Please design the bend relief behind a fibre plug. The datum is the adapter's latch plane, with negative x toward the cord.

It covers a metal sleeve, 4.4 mm in diameter from x = -18.2 to -22.0, tapering to 3.7 at -23.0 and ending at -26.9. In front of the sleeve is a 3.4 mm neck, and the plug body's rear face is at -17.4. The cord leg is 3.0 mm in diameter.

Round the front is a sliding plastic grip. Its inside widens slightly toward the rear, and between x = -17.5 and -20 is about 7.2 x 6.0 mm, with side channels that make it 7.6 mm wide over a height of 4.2. Its rear edge moves between -19.6 and -21.6. Sideways pulls of 30 N on the leg should pass into this grip.

The relief must be pushed on by hand, stay on, and end ahead of x = -57. Indoors, -20 to 60 °C; 800,000 a year.

It has to bend with the cord and stretch over a metal edge, so I mould it in TPE over a core pin. It runs from -17.5 to -49.5, and tapers from 5.6 to 4.2 mm outside.

A bead with a 3.7 mm bore snaps round the sleeve's front edge, 0.35 mm a side. Behind it the bore is 0.05 mm smaller than the sleeve, then closes to 3.0 mm at the tip to meet the jacket.

The head copies the grip's inner shape, 0.1 to 0.16 mm smaller a side so that the grip slides freely, and is 2.5 mm long. With the grip fully forward, 2.1 mm of it is still inside, so a sideways pull always has a wall to lean on.

A plain cone would be stiffer, and leave more of the bend to the cord at its end. I cut nine pairs of 0.6 mm slots, each turned 90° from the last, with 1.4 mm webs between. Their spacing falls from 3.0 to 2.0 mm, so the boot softens toward the tip.

CAD program (FreeCAD, mm):

```python
"""Boot."""

import FreeCAD as App
import Part
from FreeCAD import Vector

PLAY = 0.1  # a side, between mouldings
KNURL_FRONT = -18.2
SLEEVE_D = 4.4
TAIL_D = 3.7
SLEEVE_CONE, TAIL_FRONT, TAIL_END = -22.0, -23.0, -26.9
BODY_H = 5.5
BODY_W = 6.7
BODY_END = -17.4
ROOM_W = BODY_W + 2 * PLAY
ROOM_H = BODY_H + 2 * PLAY
CHANNEL_W = 7.35
CHANNEL_H = 4.0
BOOT_D, BOOT_TIP_D = 5.6, 4.2
BOOT_FRONT, BOOT_CONE, BOOT_END = BODY_END - PLAY, -23.0, -49.5
SLOTS, FIRST_SLOT, SLOT_PITCH, SLOT_CLOSING, SLOT_L, SLOT_WEB = 9, -27.3, 3.0, 0.14, 0.6, 1.4
BOOT_STRETCH, BEAD_D = 0.05, 3.7
HEAD_END = -20.0  # the head lies in the grip with a little play, and leans on it under a side pull on the cord
CORD_D = 3.0


def turned(*corners):
    """A solid round the plug's axis, from the corners (x, diameter) of its section."""
    points = [Vector(x, d / 2, 0) for x, d in corners]
    section = Part.Face(Part.makePolygon(points + points[:1]))
    return section.revolve(Vector(0, 0, 0), Vector(1, 0, 0), 360)


def boot_room():
    """A bead snaps over the crimp sleeve's front edge; the bore hugs the sleeve, and closes round the jacket."""
    sleeve, tail = SLEEVE_D - BOOT_STRETCH, TAIL_D - BOOT_STRETCH
    return turned((BOOT_FRONT, 0), (BOOT_FRONT, SLEEVE_D), (KNURL_FRONT + 0.3, BEAD_D), (KNURL_FRONT, BEAD_D),
                  (KNURL_FRONT, sleeve), (SLEEVE_CONE, sleeve), (TAIL_FRONT, tail), (TAIL_END, tail), (BOOT_END, CORD_D), (BOOT_END, 0))


boot = turned((BOOT_FRONT, 0), (BOOT_FRONT, BOOT_D), (BOOT_CONE + 0.2, BOOT_D), (BOOT_CONE, BOOT_D - 0.3), (BOOT_CONE - 0.2, BOOT_D),
              (BOOT_END, BOOT_TIP_D), (BOOT_END, 0))

for width, height, radius in ((ROOM_W, ROOM_H, 0.5), (CHANNEL_W, CHANNEL_H, 0.2)):
    head = Part.makeBox(BOOT_FRONT - HEAD_END, width, height, Vector(HEAD_END, -width / 2, -height / 2))
    head = head.makeFillet(radius, [edge for edge in head.Edges if edge.BoundBox.XLength > 1])
    boot = boot.fuse(head)

for i in range(SLOTS):  # crossed pairs of slots, closer toward the tip
    x = FIRST_SLOT - i * SLOT_PITCH + SLOT_CLOSING * i * (i - 1) / 2
    slot = Part.makeBox(SLOT_L, BOOT_D, BOOT_D, Vector(x - SLOT_L / 2, SLOT_WEB / 2, -BOOT_D / 2))
    for angle in (90 * i, 90 * i + 180):
        boot = boot.cut(slot.rotated(Vector(0, 0, 0), Vector(1, 0, 0), angle))

result = boot.cut(boot_room()).removeSplitter()
Part.show(result)
```
